- Couples a servo's output shaft to its position sensor. Any play here shows up as a wandering horn.
- Datum: tip of the sensor's shaft, on the axis; heights upward, mm.
- Sensor's shaft: 3.0 mm, with two flats 2.0 apart from the tip down to -2.6; the sensor's bush begins at -2.7.
- Output shaft: 4.4 mm, with two flats 2.0 apart, from 1.2 up to 3.4, where a bearing begins. It floats 0.2 endwise.
- The axes may lie about 0.1 apart, and neither error may load the sensor.
- Everything turns ±95° in a fixed bore 5.9 across.
- Torque is only the sensor's drag.
- It is pushed on by hand, blind at the second end. One per servo, 50,000 a year.

No play and no side load together call for a cross coupling with spring in it. Two pairs of jaws stand on opposite faces of a thin web, turned 90° to each other. Each pair slides along its own flats, so an offset in any direction is taken up.

The jaws' lips are 1.92 mm apart on 2.0 mm flats, so they spring open and stay in touch. Each jaw is 0.85 mm thick and 2.2 mm tall. Behind the lips the gap is relieved to 2.08 mm, so only the lips grip. PA6 bends that far without harm, slides well on metal, and moulds in one shot.

The web is 0.8 mm thick. It rests on the sensor's tip and leaves 0.4 mm below the output shaft, twice its float. The lips are bevelled for the blind push. At 5.4 mm across, the key clears the bore, and two flats at 4.4 mm keep the gate's mark off it. Either end fits either shaft, so it can't go in wrong.

CAD program (FreeCAD, mm):

```python
"""Drive key. About the middle of its web. It fits either way up."""

import FreeCAD as App
import Part
from FreeCAD import Vector

LEAD_IN = 0.3
KEY_D = 5.4
KEY_W = 4.4
KEY_WEB = 0.8
KEY_FLATS = 2.0
JAW_H, JAW_T, JAW_GRIP, JAW_RELIEF = 2.2, 0.85, 0.08, 0.08

root, lip, top = (KEY_FLATS + JAW_RELIEF) / 2, (KEY_FLATS - JAW_GRIP) / 2, KEY_WEB / 2 + JAW_H
jaw = [(root, KEY_WEB / 2), (root + JAW_T, KEY_WEB / 2), (root + JAW_T, top), (lip + LEAD_IN, top), (lip, top - LEAD_IN), (lip, top - 2 * LEAD_IN)]

web = Part.makeBox(2 * KEY_D, 2 * KEY_D, KEY_WEB, Vector(-KEY_D, -KEY_D, -KEY_WEB / 2))
jaws = []
for side in (1, -1):
    upper = [Vector(side * u, -KEY_D, v) for u, v in jaw]
    lower = [Vector(-KEY_D, side * u, -v) for u, v in jaw]
    for points, along in ((upper, Vector(0, 2 * KEY_D, 0)), (lower, Vector(2 * KEY_D, 0, 0))):
        jaws.append(Part.Face(Part.makePolygon(points + points[:1])).extrude(along))
key = web.multiFuse(jaws).removeSplitter()

outline = Part.makeCylinder(KEY_D / 2, 2 * top, Vector(0, 0, -top))
outline = outline.common(Part.makeBox(KEY_W, 2 * KEY_D, 4 * top, Vector(-KEY_W / 2, -KEY_D, -2 * top)))  # flats that keep the gate's mark off the bore
key = key.common(outline).removeSplitter()

result = key
Part.show(result)
```
